- Job: pads a patient's calf inside the rigid shank of a boot that moves the leg.
- Datum: the shank's lower end. From here the shank is straight for 175 mm.
- Inside, the shank measures 131 mm across and 135 mm front to back, with corner radii of 62.5 mm.
- Its front is open over 104 mm for putting the leg in; straps draw it shut.
- Calf: up to 380 mm round.
- Load: 130 N forward or back, once each step, on skin that may have no feeling.
- Sweat and disinfectant; replaced when worn.
- The same piece must serve left and right boots.
- 80 a year.

Skin without feeling cannot warn of a pressure point, so the 130 N has to be spread. When the boot pushes the leg forward, it comes to about 6 kPa across 119 mm of calf and 170 mm of height.

When the boot pushes back, the shin would bear on the two 38 mm straps across the open front if nothing lay under them, and 130 N on 2 × 38 × 104 mm is about 16 kPa. So the liner's foam runs on across the front as a shin pad, stiffened by a 2 mm plate of hard PVC that is glued on, 100 mm across and 170 mm high, bent to the shank's curve; that brings it down to about 8 kPa. The plate lies within the opening. At one side the pad hangs on the liner; at the other its foam runs on 8 mm past the plate, and is tucked under the shank's edge to about 1 mm from the liner. Plate and foam are 8 mm thick, against 9.5 mm for wall and liner, so the pad takes no room from the calf. The pad swings out on its foam when the leg is put in, and cannot be left out. Beside this hinge, 20 mm of the liner are not glued to the shank, so that the foam can bend.

Foam 6 mm thick leaves 119 × 123 mm inside. With the shin pad closing the front, that measures 387 mm round, just enough for the 380 mm calf. Thicker foam would exclude it.

The liner is cut flat from sheet and bent hot to the shank's curve, so that it does not try to spring open. It is 170 mm high and keeps a few millimetres back from both ends of the straight part. Its only slit is 55° from the front at one side, within 4 mm of the edge of the shank's opening, so foam covers the hard wall beside the opening too. In the left boot the pad opens outward; turned upside down, the same piece does so in the right boot, so one cutting die serves both.

CAD program (build123d, mm):

```python
"""Boot liner with its shin pad. Z = 0 is its lower end, 3 mm above the shank's; its front faces -Y, and the shank's middle is at X = 0, Y = 155."""

from math import cos, radians, sin, tan
from build123d import *

LEFT, RIGHT = 1, -1
SIDES = {LEFT: "left", RIGHT: "right"}
BOOT_WALL = 3.5
BOOT_SEAM = 3
BOOT_ROWS = [(-61, -14, 215, 102), (-42, -46, 220, 108), (-20, -63, 222, 110), (2, -64, 222, 110),
             (24, -30, 221, 110), (48, 36, 220, 112), (78, 70, 222, 124), (110, 84, 226, 138)]


def polar(r, angle, centre=(0, 0)):
    return (centre[0] + r * cos(radians(angle)), centre[1] + r * sin(radians(angle)))


def outline(points, plane=Plane.XY):
    """A closed sketch through corners (x, y) or (x, y, radius)."""
    arcs = []
    for before, corner, after in zip(points[-1:] + points[:-1], points, points[1:] + points[:1]):
        p, r = Vector(corner[:2]), corner[2] if len(corner) > 2 else 0
        a, b = (Vector(before[:2]) - p).normalized(), (Vector(after[:2]) - p).normalized()
        half = radians(a.get_angle(b)) / 2
        arcs.append((p + a * (r / tan(half)), p + (a + b).normalized() * (r / sin(half) - r), p + b * (r / tan(half))) if r else (p,))
    with BuildSketch(plane) as sketch:
        with BuildLine():
            for arc, following in zip(arcs, arcs[1:] + arcs[:1]):
                if len(arc) == 3:
                    ThreePointArc(*arc)
                if (following[0] - arc[-1]).length > 1e-4:
                    Line(arc[-1], following[0])
        make_face()
    return sketch.sketch


def rounded(w, h, r, plane=Plane.XY):
    return outline([(x * w / 2, y * h / 2, r) for x, y in ((-1, -1), (1, -1), (1, 1), (-1, 1))], plane)


def boot_section(z, toe, heel, width, wall=0):
    return Pos(0, (toe + heel) / 2, z) * rounded(width - 2 * wall, heel - toe - 2 * wall, width / 2 - BOOT_SEAM - wall)


def front_band(inside, outside, reach):
    """A band between two walls of the boot's shank, across its front over reach degrees to each side."""
    _, toe, heel, width = BOOT_ROWS[-1]
    centres = [(s * BOOT_SEAM, toe + width / 2 - BOOT_SEAM) for s in SIDES]
    with BuildSketch() as sketch:
        add(boot_section(0, toe, heel, width, outside))
        add(boot_section(0, toe, heel, width, inside), mode=Mode.SUBTRACT)
        add(outline([centres[0], polar(width, reach - 90, centres[0]), polar(width, -reach - 90, centres[1]), centres[1]]), mode=Mode.INTERSECT)
    return sketch.sketch


def foam_band():
    """The foam all round within the shank, slit at one side only, where the shin pad opens."""
    _, toe, heel, width = BOOT_ROWS[-1]
    centre = (-BOOT_SEAM, toe + width / 2 - BOOT_SEAM)
    with BuildSketch() as sketch:
        add(boot_section(0, toe, heel, width, BOOT_WALL))
        add(boot_section(0, toe, heel, width, BOOT_WALL + 6), mode=Mode.SUBTRACT)
        add(outline([centre, polar(width, -54 - 90, centre), polar(width, -55 - 90, centre)]), mode=Mode.SUBTRACT)
    return sketch.sketch


with BuildPart() as liner:
    extrude(foam_band(), 170)
    extrude(front_band(BOOT_WALL, BOOT_WALL - 2, 47), 170)  # the shin pad's plate, glued on and drawn in one with the foam

result = liner.part
```
